To set the zero of a robot's base axis, a fitter presses a sprung gauge pin, 2 mm in diameter with a pointed nose, which must drop into a mark on the turning column. The mark sits on a machined cast-iron rim of 265 mm radius that is 9 mm thick, with free space behind it, and a 2 mm cover sheet with a 14 mm hole lies on that rim; the resting pin ends 5.2 mm out from the rim, looks straight at the axis, and must pass freely when the robot runs. The zero may not depend on the sheet or shift in service, and 1,500 robots a year each need one mark.

A notch cut straight into the rim would lie under the sheet, 5.2 mm from the pin. A separate plug brings it out to the pin and bears on the rim itself, so the sheet has no part in the zero.

The plug is turned from C45 bar and blackened. Its 8 mm shank is 10 mm long, so it uses the rim's full thickness, and is 0.03 mm oversize for a press fit in a reamed hole. An 11 mm head seats on the rim and sets the height. It passes through the sheet's hole with 1.5 mm to spare all round.

The head stands 4 mm out, 2 mm proud of the sheet, which leaves 1.2 mm to the resting pin. The notch is 3 mm wide and 1.5 mm deep, made by a 118° drill point on the lathe. It is therefore central to the shank, and its cone centres the pin's nose.

The model, in FreeCAD:

```python
"""Notch plug."""

import FreeCAD as App
import Part
from FreeCAD import Vector

LEAD = 0.6  # lead-in chamfer

BAND_R = 265
NOTCH_D = 3
NOTCH_R, NOTCH_PLUG = BAND_R + 4, (8, 10, 11)  # A1's notch is on a plug in the column's rim: its shank's diameter and length, its head's diameter


def turned(profile):
    """A profile of (radius, height) revolved about the Z axis."""
    points = [Vector(r, 0, z) for r, z in profile]
    face = Part.Face(Part.makePolygon([*points, points[0]]))
    return face.revolve(Vector(0, 0, 0), Vector(0, 0, 1), 360)


def notch(z):
    return turned([(0, z - 1.5), (NOTCH_D / 2, z - 0.6), (NOTCH_D / 2, z), (0, z)])


def notch_plug_profile():
    d, length, head = NOTCH_PLUG
    r, top = d / 2 + 0.015, NOTCH_R - BAND_R
    return [(r - LEAD, -length), (r, 1 - length), (r, 0), (head / 2, 0), (head / 2, top - 1.5), (head / 2 - 1.5, top)]


profile = notch_plug_profile()
plug = turned([(0, profile[0][1]), *profile, (0, profile[-1][1])])
plug = plug.cut(notch(profile[-1][1]))

result = plug
Part.show(result)
```
